Side wall of a driverless fork truck's welded hull, one left and one right. 120 a year, indoors. Positions are (y,z) in mm: y forward from the tail datum, z above the floor.

- Room: y 2–1500, z from 40; 22.7 deep from the covers to the screw heads that turn with the wheel.
- Welded neighbours: rear plate at y 2; floor z 40–55; bulkheads y 545–560 and 1175–1190; shelf y 1398–1488, z 265–280.
- Wheel axle head, 50 diameter, at (1370,125): 14 kN.
- Battery, 414 long about y 792, underside z 225, rolls out sideways. A removable bar sits at z 400 on M10, y 550 and 1035.
- Top seats, z 620: M8 at y 72, 152, 280, 360; M10 at 485, 510. At z 820: M10 at 1075, 1098; M8 at 1130, 1210.
- M6: (45,540) (320,602) (511,176) (511,540) (1074,176) (1074,540) (1105,430) (1312,780) (1420,790) (1437,137) (1470,790).
- M5: z 65, y 130–1450 every 330; 9 mm cable (1225,65).
- Socket access: y 1345, z 320, 470, 620, 695, 770.
- Crane lifts the 2,800 kg truck.

The wall has to carry an axle and still let a battery through, so it is one 20 mm plate with a gate cut into it. S235 welds well and is strong enough: 14 kN on a 50 x 20 mm seat is 14 MPa.

The gate is 445 mm wide, about 15 mm more than the tray on each side, and its sill at z 200 lies 25 mm under the battery. A strip 160 mm deep joins the two halves below it. Steps 40 mm wide at z 400 seat the removable bar.

The outline is laser-cut. Threads are made after welding, when the hull has stopped moving, and the axle's seat is reamed in line with its inner support. M10 threads in the top edges leave 5 mm of plate on each side.

Two 60 mm holes near the ends take lifting gear. Holes of 40 mm let a socket reach the bolts inside. Apart from the edge threads on the mid-plane, every feature goes straight through, so one part fits left and right.

CAD program (CadQuery, mm):

```python
"""Cheek."""

from math import radians, tan
import cadquery as cq

PITCH = {3: 0.5, 4: 0.7, 5: 0.8, 6: 1, 8: 1.25, 10: 1.5, 12: 1.75, 16: 2, 22: 1.5}
BELLY_Z = 40
SKIN = 2
REAR_Y = -15
SEAM_Y = 90
FRONT_Y = 1190
STOP_PLATE_SCREWS = [(1420, 790), (1470, 790)]
COVER_SCREWS = [(1105, 430), (1312, 780), (1437, 137)]
HATCH_POST_SCREW, HATCH_CHEEK_SCREW = (320, 888), (320, 602)
RAIL_Z = 65
RAIL_SCREWS = range(130, 1451, 330)
EDGE_CABLE_Y = 1225
EDGE_HOLE = 9
BAY_Y = (525, 1060)
BAY_LAP = 28
BAY_SCREW_Y = (BAY_Y[0] - BAY_LAP / 2, BAY_Y[1] + BAY_LAP / 2)
BAY_SCREWS = [(y, z) for y in BAY_SCREW_Y for z in (176, 540)]
RETURN_SCREW = (45, 540)
HINGE_REACH = 22
PLATE = 15
CHEEK_T = 20
TAIL_Y, TAIL_TOP, NOSE_Y, NOSE_TOP = REAR_Y + SKIN + PLATE, 620, 1488, 820
GATE_Y = (570, 1015)
GATE_Z = 200
GATE_STEP = 40
BAR_Z = 400
BAR_BOLT_Y = [GATE_Y[0] - GATE_STEP / 2, GATE_Y[1] + GATE_STEP / 2]
SOCKET_WAY = 40
GUIDE_BOLT_Y = {-1: [485, 510], 1: [1075, 1098]}  # rear, front
TUBE = 40
FOOT_PITCH = 80
REAR_POST_Y, MID_POST_Y, FRONT_POST_Y = SEAM_Y + HINGE_REACH, HATCH_POST_SCREW[0], FRONT_Y - TUBE / 2
FEET = [(REAR_POST_Y, TAIL_TOP), (MID_POST_Y, TAIL_TOP), (FRONT_POST_Y, NOSE_TOP)]
AXLE_Y = 1370
LOAD_R = 125
AXLE_HEAD_D = 50
SPINE_BOLTS = [(1345, z) for z in (320, 470, 620, 770)]
MAST_PIN = (SPINE_BOLTS[0][0], 695)
SIDES = (-1, 1)


def holes(body, d, places):
    """Round holes through the cheek."""
    return body.cut(cq.Workplane("YZ").pushPoints(places).circle(d / 2).extrude(CHEEK_T / 2, both=True))


def tapped(body, d, depth, places):
    """Blind threads: the core hole runs three pitches deeper and ends in the drill's point."""
    core, deep = (d - PITCH[d]) / 2, depth + 3 * PITCH[d]
    tool = (
        cq.Workplane("XZ")
        .polyline([(0, 0), (d / 2, 0), (d / 2, -depth), (core, -depth), (core, -deep), (0, -deep - core * tan(radians(31)))])
        .close()
        .revolve(360, (0, 0), (0, 1))
    )
    for place in places:
        body = body.cut(tool.translate(place))
    return body


def make_cheek():
    """Side wall, with the gate through which the battery comes out."""
    a, b = GATE_Y
    p = (
        cq.Workplane("YZ")
        .polyline([(TAIL_Y, BELLY_Z), (NOSE_Y, BELLY_Z), (NOSE_Y, NOSE_TOP), (b + GATE_STEP, NOSE_TOP), (b + GATE_STEP, BAR_Z), (b, BAR_Z),
                   (b, GATE_Z), (a, GATE_Z), (a, BAR_Z), (a - GATE_STEP, BAR_Z), (a - GATE_STEP, TAIL_TOP), (TAIL_Y, TAIL_TOP)])
        .close()
        .extrude(CHEEK_T / 2, both=True)
    )
    p = p.edges("|X and (>Y or >Z)").fillet(10)
    p = p.edges(cq.selectors.NearestToPointSelector((0, a - GATE_STEP, TAIL_TOP))).fillet(10)
    p = p.edges(cq.selectors.BoxSelector((-1, a - 1, GATE_Z - 1), (1, b + 1, GATE_Z + 1))).fillet(15)

    p = holes(p, AXLE_HEAD_D, [(AXLE_Y, LOAD_R)])
    p = holes(p, 60, [(215, TAIL_TOP - 70), (1270, NOSE_TOP - 100)])  # lifting points
    p = holes(p, 6, [*COVER_SCREWS, *STOP_PLATE_SCREWS, RETURN_SCREW, HATCH_CHEEK_SCREW, *BAY_SCREWS])
    p = holes(p, 5, [(y, RAIL_Z) for y in RAIL_SCREWS])
    p = holes(p, EDGE_HOLE, [(EDGE_CABLE_Y, RAIL_Z)])
    p = holes(p, SOCKET_WAY, [*SPINE_BOLTS, MAST_PIN])

    p = tapped(p, 8, 18, [(0, y + s * FOOT_PITCH / 2, z) for y, z in FEET for s in SIDES])
    p = tapped(p, 10, 24, [(0, y, z) for ys, z in ((BAR_BOLT_Y, BAR_Z), (GUIDE_BOLT_Y[-1], TAIL_TOP), (GUIDE_BOLT_Y[1], NOSE_TOP)) for y in ys])
    return p


result = make_cheek()
```
